Design the mount between a right-angle gearbox and the deck of a rack-driven carriage. It must let the pinion be set against the rack by at least 2 mm either way. Measured from the pinion's axis, with y toward the rack, the deck has a 130 mm hole and M12 threads at (±60, ±90). The gearbox has a 150 mm square flange, a spigot 129.96 mm wide and 12 long, and four holes for M10 on a 165 mm circle. A push screw 10 mm above the deck ends at y = −110. The rack's peak force is 11 kN along x, with 4 kN pushing the pinion away; it acts 40 mm from the pinion's axis. We build 100 a year.

This is a flat plate that slides on the deck and is then clamped. I make it 180 × 220 × 15 mm in S235, laser-cut with its slots, then tapped. Only the 130 mm pilot is milled, because it alone places the gearbox.

Four slots of 14 × 18 mm give the M12 screws 3 mm of movement either way along y. They lie outside the gearbox flange, so the screws can be reached with the gearbox in place. The edge at y = −110 meets the push screw, which sets the mesh and backs it up.

The 15 mm thickness takes the whole 12 mm spigot and gives the M10 threads 1.5 diameters. Each M12 screw needs a 24 mm washer, as its bare head would bear on only 44 mm² beside the slot and sink in. With 45 kN in each screw, friction holds 45 × 0.12 = 5.4 kN there. The rack's force takes √(11² + 4²) / 4 = 2.9 kN of this. Its twist of 11 × 40 = 440 Nm, on screws 108 mm from the axis, takes another 440 / (4 × 108) = 1.0 kN, so 3.9 kN at most.

CAD program (OpenSCAD, mm):

```openscad
// Drive plate.

$fn = 192;

SIDES = [-1, 1];
DECK_Z = 430;
DRIVE_Z = 445;
DRIVE_SLOTS = [for (a = SIDES) for (b = SIDES) [60 * a, 90 * b]];
LEAD_IN = 0.5;
PILOT_PLAY = 0.02;

GEARBOX_RING = [165, 4, 10];  // circle, count, thread
PILOT_D = 130;
PLATE = [180, 220];
CORNER_R = 12;
SLOT = [14, 18];
thickness = DRIVE_Z - DECK_Z;
eps = 1;

module outline() {
    offset(r = CORNER_R)
        square([PLATE.x - 2 * CORNER_R, PLATE.y - 2 * CORNER_R], center = true);
}

module window() {
    hull()
        for (side = SIDES)
            translate([0, side * (SLOT.y - SLOT.x) / 2])
                circle(d = SLOT.x);
}

// A bore with a lead-in, down from z = 0
module pilot(d, depth) {
    r = (d + PILOT_PLAY) / 2;
    rotate_extrude()
        polygon([
            [0, -depth],
            [r, -depth],
            [r, -LEAD_IN],
            [r + LEAD_IN + 0.2, 0.2],
            [0, 0.2]
        ]);
}

module ring(circle_d, count) {
    for (k = [0 : count - 1])
        rotate([0, 0, 180 / count + 360 * k / count])
            translate([circle_d / 2, 0, 0])
                children();
}

difference() {
    linear_extrude(height = thickness)
        difference() {
            outline();
            for (spot = DRIVE_SLOTS)
                translate(spot)
                    window();
        }

    // pilot
    translate([0, 0, thickness])
        pilot(PILOT_D, thickness + 0.5);

    // gearbox
    ring(GEARBOX_RING[0], GEARBOX_RING[1])
        translate([0, 0, -eps])
            cylinder(d = GEARBOX_RING[2], h = thickness + 2 * eps);
}
```
